A small lid on a robot's base carries the backup cells and is opened whenever they are changed. It needs a seal against coolant mist, IP54, that stays on the lid.

The lid is 156 × 70 mm with 6 mm corners. The opening it shuts is 122 × 48 mm, also with 6 mm corners and on the same middle. Four M5 screws pass at ±70, ±27 from there. Each clamps through a steel ring, 9 mm across and 1 mm high, that is bonded to the lid and fixes the gap at 1 mm. Both faces are flat and painted or milled. Quantity: 300 a year.

The rings hold the gap at 1 mm whatever the screws do, so the seal only has to be soft and a little thicker. Closed-cell foam of 1.5 mm is squeezed by a third. It is self-adhesive, so it stays on the lid.

The frame has the lid's outline and the opening's, which makes it 11 mm wide along the sides and 17 mm at the ends, where the screws are. The four holes are 9 mm, to fit round the rings. About 3.5 mm of foam remains outside each hole and 7 mm towards the opening, so mist cannot get round a screw.

At 300 a year the frames are laser-cut from sheet; a cutting die would be one more tool to pay for.

CAD program (FreeCAD, mm):

```python
"""Battery gasket, where it lies on the robot's base: the middle of the opening is at (220, 84, 102), the 156 run along z and the 70 along x. y = 84 is the base's face, and the lid is on the +y side."""

import FreeCAD as App
import Part
from FreeCAD import Vector

GASKET_FREE = 1.5  # self-adhesive closed-cell foam, as cut
LIMITERS = {3: (3.2, 6), 4: (4.3, 8), 5: (5.3, 9)}  # steel rings in the gaskets, bonded to the covers: the screws clamp through them


def corners(u, v):
    return [(u, v), (-u, v), (-u, -v), (u, -v)]


LID_FACE, LID_SIZE, LID_WINDOW = Vector(220, 84, 102), (156, 70), (122, 48)
LID_BOLT_SIZE, LID_BOLT_SPOTS = 5, corners(70, 27)


def centred(size, radius):
    """Rounded block on the lid face, with size[0] along z and size[1] along x."""
    corner = LID_FACE - Vector(size[1] / 2, 0, size[0] / 2)
    block = Part.makeBox(size[1], GASKET_FREE, size[0], corner)
    upright = [e for e in block.Edges if abs(e.Length - GASKET_FREE) < 1e-6]
    return block.makeFillet(radius, upright)


def limiter_holes(size, spots):
    return [Part.makeCylinder(LIMITERS[size][1] / 2, GASKET_FREE, LID_FACE + Vector(v, 0, u), Vector(0, 1, 0))
            for u, v in spots]


gasket = centred(LID_SIZE, 6)
gasket = gasket.cut(centred(LID_WINDOW, 6))
gasket = gasket.cut(limiter_holes(LID_BOLT_SIZE, LID_BOLT_SPOTS))

result = gasket
Part.show(result)
```
